- Fixing point for the side wall of a plastic hood on a mower's steel deck.
- Datum: the deck's top face, where the inner face of the hood's wall meets it.
- The wall leans 4° inward as it rises. An M5 screw comes through it from outside, 17 mm above the deck, and needs a thread behind it.
- The hood is lifted off straight up, often. There is no access to the inside while it is on.
- Room: the hood's roof is about 35 mm above the deck here. Inward there is free deck for 40 mm.
- The deck is 2 mm steel and is painted after all its fittings are on.
- Load: a pull of 100 N on the hood's edge.
- Clippings, water, vibration.
- 800 a year.

The thread has to be captive, and must stand on a thin deck. A small angle bracket does both: 3 mm S235, 24 mm wide, laser-cut, bent once and welded down before the deck is painted.

The foot is 28 mm long and points inward, where there is room and the weld can be reached. The upright leans with the hood's wall at 4°, so the plastic lies flat on it and isn't bent by the screw. The lean also lets the hood lift away freely. The upright ends about 9 mm above the screw, 26 mm over the deck and clear of the roof.

A 7 mm hole takes the pilot of an M5 weld nut on the inner side. That gives a full steel thread that survives frequent removal, which 3 mm of tapped sheet would not.

A pull of 100 N at 17 mm height bends the upright with 1.7 N·m, or 47 MPa at the bend.

The model, in OpenSCAD:

```openscad
// Hood tab, drawn where it stands on the mower's left side: z = 0 is the ground, y = 0 the mower's middle, and y points outward.
// The brief's datum lies at y = 332.5, z = 112; x = 0 is the middle of the tab's width.

$fn = 96;

WALL = 2.5;  // of the formed covers
HOOD_DRAFT = 4;
WING_HALF = 335;
HOOD_SCREW_Z = 129;
// brackets behind the covers' screws
TAB_T = 3;
TAB_W = 24;
TAB_FOOT = 28;
TAB_TIP = 9;
WELD_NUT_HOLE = 7;  // M5, DIN 929
DECK_TOP = 112;

// The screw's place on the inner face of the hood's side, as (y, z)
face = [
    WING_HALF - (HOOD_SCREW_Z - DECK_TOP) * tan(HOOD_DRAFT) - WALL * cos(HOOD_DRAFT),
    HOOD_SCREW_Z - WALL * sin(HOOD_DRAFT)
];
foot_y = WING_HALF - WALL - TAB_FOOT;
low = DECK_TOP;

// Where the leaning wall passes the height z, as (y, z).
function lean_to(z) = [face[0] - (z - face[1]) * tan(HOOD_DRAFT), z];

function arc(c, r, a0, a1, n = 24) =
    [for (i = [0:n]) let (a = a0 + (a1 - a0) * i / n) c + r * [cos(a), sin(a)]];

// The section of the bent sheet, with y to the right and z up; r is the inner radius.
module strip(t, r) {
    bend = lean_to(low + r + t) - [(r + t) / cos(HOOD_DRAFT), 0];
    tip = lean_to(face[1] + TAB_TIP);
    polygon(concat(
        [[foot_y, low]],
        arc(bend, r + t, -90, HOOD_DRAFT),
        [tip, tip - t * [cos(HOOD_DRAFT), sin(HOOD_DRAFT)]],
        arc(bend, r, HOOD_DRAFT, -90),
        [[foot_y, low + t]]
    ));
}

difference() {
    rotate([90, 0, 90])
        linear_extrude(TAB_W, center = true)
            strip(TAB_T, TAB_T);

    // weld nut hole, square to the leaning wall
    translate([0, face[0], face[1]])
        rotate([HOOD_DRAFT - 90, 0, 0])
            translate([0, 0, -TAB_T - 1])
                cylinder(d = WELD_NUT_HOLE, h = TAB_T + 2);
}
```
